Needed: the small gear that turns the head of a pipe cutter. It sits on a gear motor's 3.98 mm shaft, which has a flat and reaches 12 mm beyond the motor's face. Measured from that face, it turns in a 10 mm bush from 2.5 to 8.5 mm and a 4 mm bush from 37.5 to 43 mm, and meshes from 22 to 37 mm with a hardened wheel of 33 teeth, module 0.6, profile shift -0.35, at 13.5 mm centres. The motor gives 2.2 N m at 14 rpm, and 2.9 at its current limit. The gearbox must not carry the tooth load. Grease lubrication, 150 a year.

At 13.5 mm centres a wheel of 33 teeth leaves 12 for the pinion. So few would be undercut, so they get a shift of +0.35, which also suits the wheel's -0.35.

On a pitch radius of 3.6 mm, 2.2 N m are 610 N. The piece therefore has a journal at each end, 9.96 and 3.96 mm, and the bushes take that force instead of the gearbox. The thin nose carries about 450 N, 3.3 mm from the teeth: some 240 MPa of bending, and 315 at the current limit. Soft steel would be near its limit there and would wear in the teeth, so it is 420, hardened right through. A sharp corner between nose and teeth would more than double those stresses, and they reverse with every turn. That corner therefore has a radius of 0.3 mm: the peak is then about 1.8 times the plain bending, 570 MPa at the current limit, and the bush, which starts 0.5 mm from the teeth, still clears it.

I turn it in one piece, 40.5 mm long, and hob the teeth. Behind them a neck of 5.8 mm, thinner than the tooth roots, lets the hob run out. Both journals are ground, the nose together with its radius. The motor's shaft is bonded into a reamed 4 mm bore, and an M3 set screw presses on its flat.

The model, in build123d:

```python
"""Pinion. The origin is the middle of its rear end, 2.5 mm beyond the motor's face; z points away from the motor."""

import math
from collections import namedtuple
from build123d import *

MIDDLE_AT = 599
MIDDLE_WEB = 34
LINK_FOOT_L = 30
LINK_FOOT_SEAT = 7
CARDAN_L = 40
BARREL_L = 149
BARREL_SEAT = 10
ROD_HEAD_T = 3
BRIDGE_T = 4
BRIDGE_POST_L = 50
MIDDLE_FACE = MIDDLE_AT + MIDDLE_WEB
LINK_FOOT_AT = MIDDLE_FACE - LINK_FOOT_SEAT
LINK_AT = LINK_FOOT_AT + LINK_FOOT_L
BARREL_AT = LINK_AT + CARDAN_L - BARREL_SEAT
ROD_HEAD_AT = BARREL_AT + BARREL_L
BRIDGE_AT = ROD_HEAD_AT + ROD_HEAD_T + CARDAN_L
BULKHEAD_AT = BRIDGE_AT + BRIDGE_T + BRIDGE_POST_L
MODULE = 0.6
PINION_TEETH = 12
TOOTH_SHIFT = 0.35
BACKLASH = 0.05
TEETH_AT, TEETH_W = 962, 15  # flanks bear 1130 MPa at the rated torque, 1290 at the current limit
MOTOR_SUNK = 8
MOTOR_AT = BULKHEAD_AT + MOTOR_SUNK
PINION_AT, PINION_HUB_D, PINION_HUB_L = MOTOR_AT + 2.5, 9.5, 12.5
PINION_BUSH = (10, 12, 6)
NOSE_BUSH = (4, 9.96, 5.5)
PINION_JOURNAL_L, PINION_NOSE_L, PINION_NECK = 6.5, 6, 5.8
PINION_JOURNAL, NOSE_JOURNAL = PINION_BUSH[0] - 0.04, NOSE_BUSH[0] - 0.04
NOSE_CORNER = 0.3  # radius between nose and teeth; the bush starts 0.5 from the teeth
UP = (0, 0, 1)
HANGING = (Align.CENTER, Align.CENTER, Align.MAX)
COARSE = {2: 0.4, 2.5: 0.45, 3: 0.5, 4: 0.7, 5: 0.8, 6: 1, 8: 1.25, 10: 1.5}
Bore = namedtuple("Bore", "at along d depth flat ream sink tap tap_depth pitch", defaults=(False, False, 0, 0, 0, 0))


def polar(r, angle, z=0):
    return (r * math.cos(math.radians(angle)), r * math.sin(math.radians(angle)), z)


def tapped(at, along, d, length, depth=None, pitch=None):
    pitch = pitch or COARSE[d]
    return Bore(at, along, round((d - pitch) * 20) / 20, depth or length + 3 * pitch, tap=d, tap_depth=length, pitch=pitch)


def mouth(hole, sunk=0):
    """Where a screw or fitting seats in a hole, with z pointing out of it."""
    return Location(Plane(hole.at, z_dir=-Vector(hole.along))) * Pos(0, 0, -sunk)


def drill(*holes):
    for hole in holes:
        with Locations(mouth(hole)):
            Cylinder(hole.d / 2, hole.depth, align=HANGING, mode=Mode.SUBTRACT)
            if hole.tap:
                Cylinder(hole.tap / 2, hole.tap_depth, align=HANGING, mode=Mode.SUBTRACT)
            if hole.sink:
                Cone(hole.d / 2, hole.sink / 2, (hole.sink - hole.d) / 2, align=HANGING, mode=Mode.SUBTRACT)
            if not hole.flat:
                with Locations((0, 0, -hole.depth)):
                    Cone(0, hole.d / 2, 0.3 * hole.d, align=HANGING, mode=Mode.SUBTRACT)


def corners_in(outside, inside=None):
    """Half of a round piece as (radius, z). Rows are (diameter, z) or (diameter, z, chamfer), both lists with z rising."""
    inside = inside or [(0, outside[0][1]), (0, outside[-1][1])]
    rows = [*outside, *inside[::-1]]
    spots = [Vector(row[0] / 2, row[1]) for row in rows]
    corners = []
    for k, (row, spot) in enumerate(zip(rows, spots)):
        beside = (spots[k - 1], spots[(k + 1) % len(spots)])
        corners += [spot + (other - spot).normalized() * row[2] for other in beside] if len(row) > 2 else [spot]
    return [(corner.X, corner.Y) for corner in corners]


def half_section(outside, inside=None):
    return Face(Wire.make_polygon([(r, 0, z) for r, z in corners_in(outside, inside)]))


def disc(d):
    return Face(Wire.make_circle(d / 2))


def gear_face(teeth, shift):
    """Involute spur gear, 20 degrees, with a tooth on +x."""
    pitch_r, angle = MODULE * teeth / 2, math.radians(20)
    base, tip, root = pitch_r * math.cos(angle), pitch_r + MODULE * (1 + shift), pitch_r - MODULE * (1.25 - shift)
    involute = lambda a: math.tan(a) - a
    half = (MODULE * (math.pi / 2 + 2 * shift * math.tan(angle)) - BACKLASH) / (2 * pitch_r) + involute(angle)
    flank = [(r, math.degrees(half - involute(math.acos(min(base / r, 1))))) for r in (root, (root + tip) / 2, tip)]
    edges = []
    for k in range(teeth):
        turn, step = 360 * k / teeth, 360 / teeth
        rising, falling = [polar(r, turn - a) for r, a in flank], [polar(r, turn + a) for r, a in flank[::-1]]
        edges += [Edge.make_three_point_arc(*rising), Edge.make_line(rising[-1], falling[0]), Edge.make_three_point_arc(*falling)]
        edges.append(Edge.make_line(falling[-1], polar(root, turn + step - flank[0][1])))
    return Face(Wire(edges))


def gear_tip(teeth, shift):
    return MODULE * (teeth + 2 + 2 * shift)


PINION_BORE = Bore((0, 0, 0), UP, 4, 10.5, ream=True)
PINION_SCREW = tapped((PINION_HUB_D / 2, 0, 8.3), (-1, 0, 0), 3, 3.8, 4.8)

tip, teeth = gear_tip(PINION_TEETH, TOOTH_SHIFT), TEETH_AT - PINION_AT
hub = [(PINION_JOURNAL, 0, 0.3), (PINION_JOURNAL, PINION_JOURNAL_L), (PINION_HUB_D, PINION_JOURNAL_L), (PINION_HUB_D, PINION_HUB_L)]
with BuildPart() as pinion:
    revolve(half_section([*hub, (PINION_NECK, PINION_HUB_L), (PINION_NECK, teeth), (tip, teeth), (tip, teeth + TEETH_W),
                          (NOSE_JOURNAL, teeth + TEETH_W), (NOSE_JOURNAL, teeth + TEETH_W + PINION_NOSE_L, 0.4)]), Axis.Z)
    fillet(pinion.edges().sort_by_distance((-NOSE_JOURNAL / 2, 0, teeth + TEETH_W))[0], NOSE_CORNER)
    extrude(Pos(0, 0, teeth) * (disc(2 * tip) - gear_face(PINION_TEETH, TOOTH_SHIFT)), TEETH_W, dir=UP, mode=Mode.SUBTRACT)
    drill(PINION_BORE, PINION_SCREW)

result = pinion.part
```
